This link of a 20 kg robot arm joins the outputs of two reducers on parallel axes 730 mm apart. Both faces look the same way, the elbow's 6 mm further out. The shoulder output has a 205 mm pilot, eighteen M8 threads on 184 mm, six M12 on 140 mm and an 8 mm pin at 86 mm radius. The elbow output has a 140 mm pilot, nine M8 on 112 mm, three on 82 mm and an 8 mm pin at 56 mm radius. Peak torques are 3,920 and 1,430 N m. The link also holds a 28 mm stop pin, 168 mm from the shoulder axis toward the elbow, which bends in a crash at 32 kN, and takes the elbow's stop blows of up to 24 kN at 84 to 138 mm radius. A 22 mm cable bundle runs along it, sheltered, through glands for 50 mm holes, and an earth lead ends inside on an M6 screw. The reducers take their grease 70 mm past the shoulder axis and 52 mm past the elbow's. Zeroing pins pass through the link: one of 15 mm, 154 mm behind the shoulder axis, and one of 13 mm, 120 mm beside the elbow's and 3 mm past it. 300 a year.

Stiffness and blows decide for ductile iron, sand cast round a core as a box with 7 mm walls, about 6 mm where its sides lean in. Its section is closed along the waist; at the elbow the hollow opens into the hub's recess by a mouth some 100 mm wide. The box is 106 mm deep and about 144 mm across its waist. The side walls alone give I = 2 x 7 x 106 x 61² = 5.5 million mm⁴, so 3,920 N m makes about 50 MPa. A crash on the stop pin brings at most 32 kN x 168 mm = 5.4 kN m, or about 70 MPa.

Each hub is recessed from outside, so its screws clamp only 24 mm at the shoulder and 33 mm at the elbow. The eighteen M8 hold by friction alone: 18 x 30 kN x 0.15 x 92 mm = 7.5 kN m.

Cables enter and leave by two 50 mm holes in the inner wall, 263 and 470 mm from the shoulder. Behind the stop pin's socket a rib crosses the hollow and leads the blow into both side walls. Two cast posts meet the elbow's stops.

Both seats are faced and their pilots fine bored in one clamping, which keeps the axes parallel.

CAD program (FreeCAD, mm):

```python
"""Upper arm. J2 is the shoulder, J3 the elbow.

X runs from the shoulder axis to the elbow's, Z outward along the axes. The reducers' output faces lie at z = 130 and 136.
"""

import math
import FreeCAD as App
import Part
from FreeCAD import Vector

ARM_LENGTH = 730
BREAK, CAST_BREAK = 0.3, 1  # of a cut edge that a hand can meet; the second where it follows a cast outline, which scatters
PITCH = {3: 0.5, 4: 0.7, 5: 0.8, 6: 1, 8: 1.25, 10: 1.5, 12: 1.75}
TAP_DRILL = {3: 2.5, 4: 3.3, 5: 4.2, 6: 5, 8: 6.8, 10: 8.5, 12: 10.2}
CLEARANCE = {3: 3.4, 4: 4.5, 5: 5.5, 6: 6.6, 8: 9, 10: 11, 12: 13.5}
CENTRE = ((0, 0),)
Z = Vector(0, 0, 1)
SIDE = App.Placement(Vector(0, 0, 0), App.Rotation(Vector(1, 0, 0), 90))  # x along X, y along Z


def polar(radius, degrees, about=(0, 0)):
    return about[0] + radius * math.cos(math.radians(degrees)), about[1] + radius * math.sin(math.radians(degrees))


def circle_of(count, d, start=0, about=(0, 0)):
    return [polar(d / 2, start + 360 * k / count, about) for k in range(count)]


def clusters(count, d, start, spread):
    """Groups of holes on one circle; spread: their angles from the middle of a group."""
    return [polar(d / 2, start + 360 * k / count + a) for k in range(count) for a in spread]


def shifted(points, *centres):
    return [(x + u, y + v) for x, y in centres for u, v in points]


def point(d):
    """The length of a 140 degree drill point."""
    return d / 2 * math.tan(math.radians(20))


def plane(origin, x_dir, z_dir):
    return App.Placement(origin, App.Rotation(x_dir, z_dir.cross(x_dir), z_dir, "ZXY"))


def up(z):
    return App.Placement(Vector(0, 0, z), App.Rotation())


def down(z):
    """The plane at z seen from below: its y runs the other way."""
    return App.Placement(Vector(0, 0, z), App.Rotation(Vector(1, 0, 0), 180))


def below(points):
    """Points of a plane, as its underside has them."""
    return [(x, -y) for x, y in points]


def at_elbow(points):
    return [(ARM_LENGTH + x, y) for x, y in points]


DOWEL_D, DOWEL_LENGTH = 8, 16
J2_DOWEL, J3_DOWEL = [polar(86, 120)], [polar(56, 120)]
CLOSING_BUFFER_LONG, CLOSING_BUFFER_THICK, CLOSING_BUFFER_SCREWS = 30, 48, ((15, -8), (15, 8))
OPENING_BUFFER_THICK = 36
J2_PIN_AT = (168, 0)
J2_PIN_D = 28
J2_PIN_MOUTH = 134
J2_PIN_DEPTH = 50
J2_SOCKET_D = 58
J3_CLOSING = 80
J3_OPENING = 95
OVERTRAVEL = 2  # degrees from the end of a range to its stop
ZERO_RADIUS = 154
J2_ZERO_PIN, J3_ZERO_PIN = 15, 13
J2_CARRIER_D, J2_OUTPUT = 205, 130
J3_CARRIER_D, J3_OUTPUT = 140, 136
J2_HUB_M8 = clusters(3, 184, 60, (-32.5, -19.5, -6.5, 6.5, 19.5, 32.5))
J2_HUB_M12 = clusters(3, 140, 60, (-10, 10))
J3_HUB_M8 = clusters(3, 112, 60, (-16, 0, 16)) + circle_of(3, 82, 60)
J2_GREASE, J3_GREASE = [(70, 0)], [(52, 0)]
ARM_CREASE, ARM_WALL, ARM_OUTER, ARM_INNER = 222, 7, 266, 160
ARM_STATIONS = (100, 150, 210, 300, 400, 470, 560, 640)
ARM_PLANS = [(120, 122, (94, 73, 56, 42, 36, 35, 42, 66), 90),
             (ARM_INNER - 2, 123, (103, 91, 79, 66, 59, 58, 62, 76), 91.5),
             (175, 123.5, (106, 97, 88, 77, 70, 69, 72, 78), 92),
             (ARM_CREASE, 124.5, (107.5, 99, 91, 81, 74, 72, 73.5, 79), 93),
             (ARM_OUTER + 2, 123, (88, 70, 61, 53, 47, 44, 42, 43), 60)]
ARM_BACK = [(-135, 157), (-100, 157, 120), (5, 201, 500), (128, ARM_OUTER, 60), (585, ARM_OUTER, 70), (690, 198, 500), (790, 166, 60), (835, 166)]
ARM_BELLY = [(835, 132), (640, 132, 30), (598, ARM_INNER, 60), (225, ARM_INNER, 60), (122, 126, 60), (-135, 126)]
J2_RECESS_D, J2_FLOOR, J2_PAD_TOP, J3_FLOOR, J3_PAD_TOP = 234, 149, 154, 163, 169
J3_RECESS_R, J3_RECESS_NOSE = 85, 606
J2_PAD = [(109, 0, 90), (103, 36, 80), (86, 66, 13), (60, 57, 20), (44, 38, 12), (58, 0, 40)]  # half of one pad
J3_PAD = [(73, 0, 60), (64, 30, 7), (51, 30, 7), (29, 15, 6)]
ARM_BOSSES, ARM_CABLE_HOLES, CABLE_HOLE_D = (181, 522), [(263, 0), (470, 0)], 50
ARM_EARTH, ARM_EARTH_Z = ARM_CABLE_HOLES[:1], 235  # on a boss inside, reached through the first cable hole
ARM_GLAND_SCREWS = [(0, -34), (0, 34)]
J3_ZERO_AT = (-120, 3)  # in the elbow; the arm's lug lies over it when the forearm is square
J3_LUG_HOLE = (ARM_LENGTH + J3_ZERO_AT[1], -J3_ZERO_AT[0])
J3_STRIKER, J3_STRIKER_TIP, J3_STRIKER_THICK = (102, 138), 96, 28  # from and to where along the elbow's boss
OPEN_STRIKER, OPEN_STRIKER_TIP, OPEN_STRIKER_THICK = (84, 99), 103, 32  # from and to which radius: it passes inside the elbow's boss and over the case screws
BARREL_D = 212
ELBOW_STOP_WIDTH = 28
OPEN_STOP_ANGLE = 9
OPEN_STOP_NOSE = OPENING_BUFFER_THICK / 2


def outline(*corners, inset=0):
    """A closed face through (x, y) or (x, y, corner radius); inset moves all its sides inward."""
    turn = sum(a[0] * b[1] - a[1] * b[0] for a, b in zip(corners, corners[1:] + corners[:1]))
    corners = corners[:: 1 if turn > 0 else -1]
    path = []
    for before, corner, after in zip(corners[-1:] + corners[:-1], corners, corners[1:] + corners[:1]):
        at = Vector(corner[0], corner[1], 0)
        u = (at - Vector(before[0], before[1], 0)).normalize()
        v = (Vector(after[0], after[1], 0) - at).normalize()
        bend = math.atan2(u.cross(v).z, u.dot(v))
        at = at + Vector(-u.y - v.y, u.x + v.x, 0) * (inset / (1 + u.dot(v)))
        if len(corner) == 3 and corner[2]:
            radius = corner[2] - math.copysign(inset, bend)
            half = abs(bend) / 2
            reach = radius * math.tan(half)
            middle = at + (v - u).normalize() * (radius / math.cos(half) - radius)
            path.append((at - u * reach, middle, at + v * reach))
        else:
            path.append((at,))
    edges = []
    for a, b in zip(path, path[1:] + path[:1]):
        if len(a) == 3:
            edges.append(Part.Arc(*a).toShape())
        edges.append(Part.LineSegment(a[-1], b[0]).toShape())
    return Part.Face(Part.Wire(edges))


def block(x0, y0, x1, y1, radius=0):
    return outline((x0, y0, radius), (x1, y0, radius), (x1, y1, radius), (x0, y1, radius))


def oblong(a, b, width):
    """A slot between two centres."""
    a, b = Vector(a[0], a[1], 0), Vector(b[0], b[1], 0)
    along = (b - a).normalize() * (width / 2)
    across = Vector(-along.y, along.x, 0)
    return Part.Face(Part.Wire([Part.LineSegment(a - across, b - across).toShape(),
                                Part.Arc(b - across, b + along, b + across).toShape(),
                                Part.LineSegment(b + across, a + across).toShape(),
                                Part.Arc(a + across, a - along, a - across).toShape()]))


def slab(profile, z0, z1, on=App.Placement()):
    """Extrudes a face from z0 to z1 over a plane."""
    return profile.translated(Z * z0).extrude(Z * (z1 - z0)).transformed(on.toMatrix())


def tapered(foot, top, z0, z1):
    """A drafted slab from one face at z0 to another at z1."""
    return Part.makeLoft([foot.OuterWire.translated(Z * z0), top.OuterWire.translated(Z * z1)], True, True)


def turned(profile):
    """Revolves a profile of (diameter, z) or (diameter, z, corner radius) about Z."""
    half = outline(*[(p[0] / 2, *p[1:]) for p in profile])
    return half.transformed(SIDE.toMatrix()).revolve(Vector(0, 0, 0), Z, 360)


def cutters(face, points, profile):
    """A turned cutter at each point of a plane."""
    tool = turned(profile)
    return [tool.transformed((face * App.Placement(Vector(x, y, 0), App.Rotation())).toMatrix()) for x, y in points]


def mouth(d, lead):
    return [(d + 2 * lead, 0), (d, -lead)] if lead else [(d, 0)]


def spot(face, points, d, stock):
    """A round seat face."""
    return cutters(face, points, [(0, 0), (d, 0), (d, stock + 1), (0, stock + 1)])


def holes(face, points, d, depth, blind=False, lead=0):
    return cutters(face, points, [(0, 0), *mouth(d, lead), (d, -depth), (0, -depth - (point(d) if blind else 0))])


def taps(face, points, size, depth, through=0, lead=0):
    """through: the wall that the tap drill passes"""
    if through and through <= depth:
        return holes(face, points, size, depth, lead=lead)
    core = TAP_DRILL[size]
    end = through or depth + 2 * PITCH[size]
    return cutters(face, points, [(0, 0), *mouth(size, lead), (size, -depth), (core, -depth), (core, -end),
                                  (0, -end - (0 if through else point(core)))])


def both_mouths(z, points, d, depth):
    """Through holes with their edges broken at both ends."""
    countersink = [(0, 0), (d + 2 * BREAK, 0), (0, -d / 2 - BREAK)]
    return holes(up(z), points, d, depth, lead=BREAK) + cutters(down(z - depth), below(points), countersink)


def dowel_holes(z, points):
    """Half as deep as the dowel is long, with a millimetre to spare."""
    return holes(down(z), below(points), DOWEL_D, DOWEL_LENGTH / 2 + 1, blind=True)


def spline(points, first, last):
    curve = Part.BSplineCurve()
    curve.interpolate(Points=points, InitialTangent=first, FinalTangent=last)
    return curve.toShape()


def arm_plan(z, shoulder_r, widths, elbow_r, inset=0):
    """One plan outline of the arm: two round ends and two waisted sides."""
    a, b = polar(shoulder_r - inset, 74), polar(elbow_r - inset, 98, (ARM_LENGTH, 0))
    side = [Vector(*a, z), *[Vector(u, w - inset, z) for u, w in zip(ARM_STATIONS, widths)], Vector(*b, z)]
    other = [Vector(p.x, -p.y, z) for p in reversed(side)]
    (ax, ay), (bx, by) = polar(1, -16), polar(1, 8)
    return Part.Wire([spline(side, Vector(ax, ay, 0), Vector(bx, by, 0)),
                      Part.Arc(side[-1], Vector(ARM_LENGTH + elbow_r - inset, 0, z), other[0]).toShape(),
                      spline(other, Vector(-bx, by, 0), Vector(-ax, ay, 0)),
                      Part.Arc(other[-1], Vector(inset - shoulder_r, 0, z), side[0]).toShape()])


def hub_pads(half, floor, top, at=(0, 0)):
    corners = [*half, *[(x, -y, r) for x, y, r in reversed(half) if y]]
    edge = top - CAST_BREAK
    pad = slab(outline(*corners), floor - 1, edge)
    chamfer = tapered(outline(*corners), outline(*corners, inset=top + 2 - edge), edge, top + 2)  # a cast chamfer, deeper than the stock
    pad = pad.fuse(chamfer)
    return [pad.transformed(App.Placement(Vector(*at, 0), App.Rotation(Z, 60 + 120 * k)).toMatrix()) for k in range(3)]


def grease_pad(d, floor, top, at):
    edge = top - CAST_BREAK
    pad = turned([(0, floor - 1), (d, floor - 1), (d, edge), (d - 2 * (top + 2 - edge), top + 2), (0, top + 2)])
    return pad.translated(Vector(*at, 0))


def j3_recess():
    """An egg-shaped hollow whose rim runs round the hub."""
    side = [polar(J3_RECESS_R, 100, (ARM_LENGTH, 0)), (J3_RECESS_NOSE + 56, 67), (J3_RECESS_NOSE + 14, 38)]
    points = [Vector(x, y, 0) for x, y in (*side, (J3_RECESS_NOSE, 0), *below(side)[::-1])]
    return Part.Face(Part.Wire([Part.Arc(points[-1], Vector(ARM_LENGTH + J3_RECESS_R, 0, 0), points[0]).toShape(),
                                spline(points, Vector(*polar(1, 190), 0), Vector(*polar(1, -10), 0))]))


CLOSED = App.Placement(Vector(ARM_LENGTH, 0, 0), App.Rotation(Z, 90 + J3_CLOSING + OVERTRAVEL))
OPENED = App.Placement(Vector(ARM_LENGTH, 0, 0), App.Rotation(Z, OPEN_STOP_ANGLE - 90 - J3_OPENING - OVERTRAVEL))
CLOSING_GAP = ELBOW_STOP_WIDTH / 2 + CLOSING_BUFFER_THICK
CLOSING_SEAT_AT = Vector(sum(J3_STRIKER) / 2, CLOSING_GAP, J3_STRIKER_TIP)
CLOSING_SEAT = CLOSED * plane(CLOSING_SEAT_AT, Z, Vector(0, -1, 0))
J2_PIN_SCREW = plane(Vector(*polar(J2_SOCKET_D / 2 + 1, 45, J2_PIN_AT), J2_PIN_MOUTH + 9), Z, Vector(*polar(1, 45), 0))


def strikers():
    """On the arm's inner side: the socket of the J2 stop pin, and the two posts that stop J3"""
    r, height = J2_SOCKET_D / 2 + 1, ARM_INNER - J2_PIN_MOUTH
    socket = Part.makeCone(r, r - height * math.tan(math.radians(2)), height, Vector(*J2_PIN_AT, ARM_INNER), Vector(0, 0, -1))
    closing = slab(block(J3_STRIKER[0], CLOSING_GAP, J3_STRIKER[1], CLOSING_GAP + J3_STRIKER_THICK, 2), J3_STRIKER_TIP, ARM_CREASE - 30, CLOSED)
    foot, root = CLOSING_BUFFER_LONG + 2, ARM_INNER - J3_STRIKER_TIP + 2
    gusset = slab(outline((foot, -1), (root, -1), (root, root - foot)), -16, 16, CLOSED * plane(CLOSING_SEAT_AT, Z, Vector(1, 0, 0)))
    height = ARM_INNER - OPEN_STRIKER_TIP
    tip = Vector(0, 0, OPEN_STRIKER_TIP)
    lane = Part.makeCylinder(OPEN_STRIKER[1], height, tip).cut(Part.makeCylinder(OPEN_STRIKER[0], height, tip))
    opening = lane.common(Part.makeBox(BARREL_D, OPEN_STRIKER_THICK, height, Vector(0, -OPEN_STOP_NOSE - OPEN_STRIKER_THICK, OPEN_STRIKER_TIP)))
    return [socket, closing, gusset, opening.transformed(OPENED.toMatrix())]


def boss(u):
    a, b, width = (u, -21), (u, 21), 31
    solid = tapered(oblong(a, b, width), oblong(a, b, width - 2 * 10 * math.tan(math.radians(10))), ARM_OUTER - 2, ARM_OUTER + 8)
    return solid.makeFillet(2, [e for e in solid.Edges if e.BoundBox.ZMin > ARM_OUTER + 7])


def arm_form():
    """The outside of the casting with its two hub recesses."""
    arm = Part.makeLoft([arm_plan(*plan) for plan in ARM_PLANS], True, True)
    arm = arm.common(slab(outline(*ARM_BACK, *ARM_BELLY), -150, 150, SIDE))
    for z, radius in ((ARM_CREASE, 15), (ARM_OUTER, 5)):
        arm = arm.makeFillet(radius, [e for e in arm.Edges if isinstance(e.Curve, Part.BSplineCurve)
                                      and all(abs(v.Z - z) < 0.01 for v in e.Vertexes)])
    arm = arm.multiFuse(strikers())
    arm = arm.cut(turned([(0, J2_FLOOR), (J2_RECESS_D - 3, J2_FLOOR, 5), (J2_RECESS_D, 280), (0, 280)]))
    arm = arm.cut(slab(j3_recess(), J3_FLOOR, 280))
    pads = hub_pads(J2_PAD, J2_FLOOR, J2_PAD_TOP) + hub_pads(J3_PAD, J3_FLOOR, J3_PAD_TOP, (ARM_LENGTH, 0))
    pads.append(grease_pad(22, J2_FLOOR, J2_PAD_TOP, J2_GREASE[0]))
    pads.append(grease_pad(20, J3_FLOOR, J3_PAD_TOP, at_elbow(J3_GREASE)[0]))
    u, w = J3_LUG_HOLE
    lugs = [slab(outline((-112, 38), (-ZERO_RADIUS - 17, 13, 12), (-ZERO_RADIUS - 17, -13, 12), (-112, -38), (-121, 0)), 141, 156.5),  # zeroing lugs
            slab(outline((u - 32, 82), (u - 12, w + 18, 3), (u + 12, w + 18, 3), (u + 30, 80)), 133, 146)]
    return arm.multiFuse(pads + [boss(x) for x in ARM_BOSSES] + lugs).removeSplitter()


def arm_ribs():
    ribs = [slab(oblong((638, -62), (638, 62), 8), ARM_INNER, 178)]
    for w, a, b in ((0, 638, 656), (-46, 638, 698), (46, 638, 698), (-21, 596, 638), (21, 596, 638)):
        ribs.append(slab(oblong((a, w), (b, w), 7), ARM_INNER, 177))
    return ribs


def arm_room():
    """The cored hollow, through which the harness runs."""
    room = Part.makeLoft([arm_plan(*plan, ARM_WALL) for plan in ARM_PLANS], True, True)
    inner, outer = ARM_INNER + ARM_WALL, ARM_OUTER - ARM_WALL
    room = room.common(slab(outline((90, 140), (140, 141, 40), (224, inner, 60), (636, inner), (636, 215), (580, outer, 60), (131, outer, 40), (90, 236)), -150, 150, SIDE))
    room = room.cut(Part.makeCylinder(J2_RECESS_D / 2 + ARM_WALL, 200, Vector(0, 0, 100)))
    room = room.multiFuse([Part.makeCylinder(CABLE_HOLE_D / 2, inner + 2 - 140, Vector(x, y, 140)) for x, y in ARM_CABLE_HOLES])
    height = outer + 1 - ARM_EARTH_Z
    earth_boss = Part.makeCone(11, 11 - height * math.tan(math.radians(5)), height, Vector(*ARM_EARTH[0], outer + 1), Vector(0, 0, -1))
    u, top = J2_PIN_AT[0], J2_PIN_MOUTH + J2_PIN_DEPTH + ARM_WALL
    socket = Part.makeCylinder(J2_SOCKET_D / 2, top - J2_PIN_MOUTH, Vector(*J2_PIN_AT, J2_PIN_MOUTH))
    rib = Part.makeBox(12, 240, top - J2_PIN_MOUTH, Vector(u - 6, -120, J2_PIN_MOUTH))  # spreads the pin's blow to the side walls
    backing = slab(block(J3_STRIKER[0] + 4, CLOSING_GAP - 22, J3_STRIKER[1] - 4, 120, 6), ARM_INNER, top, CLOSED)  # backs the closing post
    for solid in (earth_boss, socket.fuse(rib).removeSplitter(), backing):
        room = room.cut(solid)
    return room.removeSplitter()


ARM_FEATURES = [
    # carrier pilots
    *holes(down(J2_OUTPUT - 4), CENTRE, J2_CARRIER_D, 4, lead=1),
    *holes(down(J3_OUTPUT - 4), at_elbow(CENTRE), J3_CARRIER_D, 4, lead=1),
    # screw pads
    *spot(up(J2_PAD_TOP), CENTRE, 222, 2),
    *spot(up(J3_PAD_TOP), at_elbow(CENTRE), 146, 8),
    # hub screws
    *holes(up(J2_PAD_TOP), J2_HUB_M8, CLEARANCE[8], J2_PAD_TOP - J2_OUTPUT),
    *holes(up(J2_PAD_TOP), J2_HUB_M12, CLEARANCE[12], J2_PAD_TOP - J2_OUTPUT),
    *holes(up(J3_PAD_TOP), at_elbow(J3_HUB_M8), CLEARANCE[8], J3_PAD_TOP - J3_OUTPUT),
    # grease ports
    *taps(up(J2_PAD_TOP), J2_GREASE, 8, 12, J2_PAD_TOP - J2_OUTPUT, BREAK),
    *taps(up(J3_PAD_TOP), at_elbow(J3_GREASE), 8, 12, J3_PAD_TOP - J3_OUTPUT, BREAK),
    # earth screw
    *taps(down(ARM_EARTH_Z), ARM_EARTH, 6, 12),
    # gland screws
    *taps(down(ARM_INNER), shifted(ARM_GLAND_SCREWS, *ARM_CABLE_HOLES), 5, ARM_WALL, ARM_WALL),
    # stop pin socket and its screw
    *holes(down(J2_PIN_MOUTH), [J2_PIN_AT], J2_PIN_D, J2_PIN_DEPTH),
    *taps(J2_PIN_SCREW, CENTRE, 8, 18, 18),
    # buffer screws
    *taps(CLOSING_SEAT, CLOSING_BUFFER_SCREWS, 4, 9),
    # dowels
    *dowel_holes(J2_OUTPUT, J2_DOWEL),
    *dowel_holes(J3_OUTPUT, at_elbow(J3_DOWEL)),
    # zero pins
    *both_mouths(156.5, [(-ZERO_RADIUS, 0)], J2_ZERO_PIN, 15.5),
    *both_mouths(146, [J3_LUG_HOLE], J3_ZERO_PIN, 13),
]

arm = arm_form().cut(arm_room())
arm = arm.multiFuse(arm_ribs()).removeSplitter()
arm = arm.cut(ARM_FEATURES).removeSplitter()

result = arm
Part.show(result)
```
